The radiolucent top of a patient table ends beyond the patient's feet. Behind it the surface continues to the foot end, outside the X-ray field, and that continuation is this part.

Datum: the middle of the radiolucent top's end, y toward the foot.
- The top is 570 wide and 31.75 thick; both surfaces must be level.
- Below run two steel bars, 50.8 wide, centred at x = ±200 and ending at y = 490. They have M8 threads at y = 60 and y = 440.
- The surface should reach at least to the bars' ends and no further than y = 520.
- It travels through a fixed opening 624 wide; 25 mm must stay free for fingers on each side.
- A 200 kg patient may sit anywhere on it.
- Blood, contrast medium and disinfectant.
- Nothing may stand above the surface.

150 a year.

No beam passes here, so the deck does not need the costly sandwich of the top. Solid phenolic laminate takes fluids and disinfectant without a coating, and a router cuts it to outline.

Thickness follows the neighbour: 31.75. That is plenty between the bars, whose inner faces are 349 apart. A 2,000 N patient in the middle gives 2,000 × 0.349 / 4 = 175 N m. Even if only 300 mm of the deck's length helps, the stress is 3.5 MPa.

The deck is 570 wide, flush with the top, and keeps 27 mm to each side of the opening. It runs from y = 2, a small joint to the top, to y = 500, so it covers the bars' ends. The two foot corners are rounded to 40.

Four M8 with washers sit in counterbores 11.75 deep. That leaves 20 mm of laminate under them and the heads 2 mm below the surface.

Left open, the four counterbores, 17.5 across, gather blood and contrast medium where no cloth reaches, and the 2 mm joint lets them run onto the bars. So the assembly drawing calls for sanitary silicone in the counterbores and along the whole joint, struck off flush with the surface once the screws are tight. It is a neutral-curing one, because the acid that other kinds give off attacks the steel screws. Whoever takes the deck off cuts the silicone out, and fills both anew afterwards.

CAD program (build123d, mm):

```python
"""Foot deck. Drawn in the room's coordinates, Y toward the head: the brief's datum lies at Y -2020, and the surface at Z 844."""

import math
from typing import NamedTuple
from build123d import *

WALL = 4
TOP_OUTLINE = [(120, 430, 50), (120, 290, 150), (203, 110, 150), (207, -220, 900), (240, -650, 900), (285, -960, 600)]
TOP_AT = 844
TOP_THICK = 31.75
TOP_END = -2020
DECK_END = -2520
BEARER_AT = 200
CUT = Mode.SUBTRACT


def both_sides(corners):
    return [*corners, *((-c[0], *c[1:]) for c in corners[::-1])]


def outline(corners, inset=0):
    """The face inside corners (x, y, radius), drawn in all round by inset."""
    if sum(a[0] * b[1] - a[1] * b[0] for a, b in zip(corners, corners[1:] + corners[:1])) < 0:
        corners = corners[::-1]
    spots = [Vector(c[0], c[1]) for c in corners]
    bends, edges = [], []
    for before, at, after, corner in zip(spots[-1:] + spots, spots, spots[1:] + spots[:1], corners):
        u, v = (at - before).normalized(), (after - at).normalized()
        inward = [Vector(-w.Y, w.X) for w in (u, (u + v).normalized(), v)]
        radius = math.copysign(corner[2], u.cross(v).Z) if corner[2:] and corner[2] else inset
        centre = at + inward[1] * (radius / inward[1].dot(inward[0]))
        bends.append([centre - n * (radius - inset) for n in inward])
    for bend, following in zip(bends, bends[1:] + bends[:1]):
        edges += [Edge.make_three_point_arc(*bend)] if (bend[0] - bend[2]).length > 1e-6 else []
        edges += [Edge.make_line(bend[2], following[0])] if (bend[2] - following[0]).length > 1e-6 else []
    face = Face(Wire(edges))
    return face if face.normal_at().Z > 0 else -face


def prism(corners, z0, z1, inset=0):
    return Solid.extrude(Pos(0, 0, z0) * outline(corners, inset), (0, 0, z1 - z0))


def drum(across, z0, z1, at=(0, 0)):
    return Solid.make_cylinder(across / 2, z1 - z0, Plane((*at, z0)))


def bow(face, radius, a0, a1):
    """A section (x outward, y across) taken round the origin."""
    return Solid.revolve(Rot(0, 0, a0) * Plane.XZ.location * Pos(radius, 0) * face, a1 - a0, Axis.Z)


def turned(corners):
    """A profile (r, z) taken round Z."""
    return bow(outline(corners), 0, 0, 360)


THREAD = {3: (0.5, 2.5, 3.4, 6.5, 5.5, 2.5), 4: (0.7, 3.3, 4.5, 8.2, 7, 3), 5: (0.8, 4.2, 5.5, 10.5, 8.5, 4), 6: (1, 5, 6.6, 11.5, 10, 5), 8: (1.25, 6.8, 9, 15, 13, 6), 10: (1.5, 8.5, 11, 18, 16, 8), 12: (1.75, 10.2, 13.5, 20, 18, 10), 16: (2, 14, 17.5, 26, 24, 14), 20: (2.5, 17.5, 20.5, 33, 30, 17)}
SUNK = {6: (13.44, 4), 8: (17.92, 5), 12: (26.9, 8), 16: (33.6, 10)}  # ISO 10642: head, key
WASHER = {6: (6.4, 12, 13), 8: (8.4, 16, 17.5)}


def frame(origin, x, z):
    return Plane(origin, x, z).location


def on(face, level, spots):
    """Places on the face that looks that way ("+Z", "-X"), their Z out of it; spots give the other two coordinates."""
    k, sign = "XYZ".index(face[1]), int(face[0] + "1")
    return [frame((*spot[:k], level, *spot[k:]), (k > 0, k == 0, 0), tuple(sign * (i == k) for i in range(3))) for spot in spots]


class Screws(NamedTuple):
    """Screws through a grip. Their places lie in the joint's face, Z toward the heads."""

    d: int
    length: float
    grip: float
    places: list
    kind: str = "Cap screw"
    washers: bool = False

    def at(self, *spots):
        return self._replace(places=[spot * p for spot in spots for p in self.places])

    def seen_from(self, spot):
        return self.at(spot.inverse())

    def tops(self, grip=WALL):
        """The screws that hold a cover or board on these spacers."""
        return Screws(self.d, 6 if self.d == 3 else 10 if grip <= WALL else 12 if grip <= 2 * WALL else 16, grip, [p * Pos(0, 0, self.grip) for p in self.places], "Button screw")

    def threads(self):
        return [thread(self.d, p.position, (p * Pos(0, 0, self.grip - self.length - 2)).position) for p in self.places]


def thread(d, start, end, male=False):
    return {"male": male, "d": d, "pitch": THREAD[d][0] if d in THREAD else 1.5, "from": list(start), "to": list(end)}


def bore(across, places, z0, z1):
    add([p * drum(across, z0, z1) for p in places], mode=CUT, clean=False)


def clear(*sets, sunk=0):
    for s in sets:
        bore(THREAD[s.d][2], s.places, -1, s.grip + 1)
        if sunk:
            bore(WASHER[s.d][2] if s.washers else THREAD[s.d][3], s.places, s.grip, s.grip + sunk)
        if s.kind == "Sunk screw":
            head = SUNK[s.d][0] / 2
            add([p * turned([(0, s.grip - head), (head + 1, s.grip + 1), (0, s.grip + 1)]) for p in s.places], mode=CUT, clean=False)


TOP_SCREWS = Screws(8, 35, 20, on("+Z", TOP_AT - TOP_THICK, [(0, y) for y in (-1000, -1220, -1440, -1960)]), washers=True)
DECK_SCREWS = TOP_SCREWS._replace(places=on("+Z", TOP_AT - TOP_THICK, [(0, y) for y in (-2080, -2460)]))
BEARER_FRAMES = [Pos(s * BEARER_AT, 0) for s in (1, -1)]

with BuildPart() as deck:
    add(prism(both_sides([(TOP_OUTLINE[-1][0], TOP_END - 2, 3), (TOP_OUTLINE[-1][0], DECK_END, 40)]), TOP_AT - TOP_THICK, TOP_AT))
    clear(DECK_SCREWS.at(*BEARER_FRAMES), sunk=15)  # the counterbores and the joint to the top are filled flush with silicone at assembly

result = deck.part
```
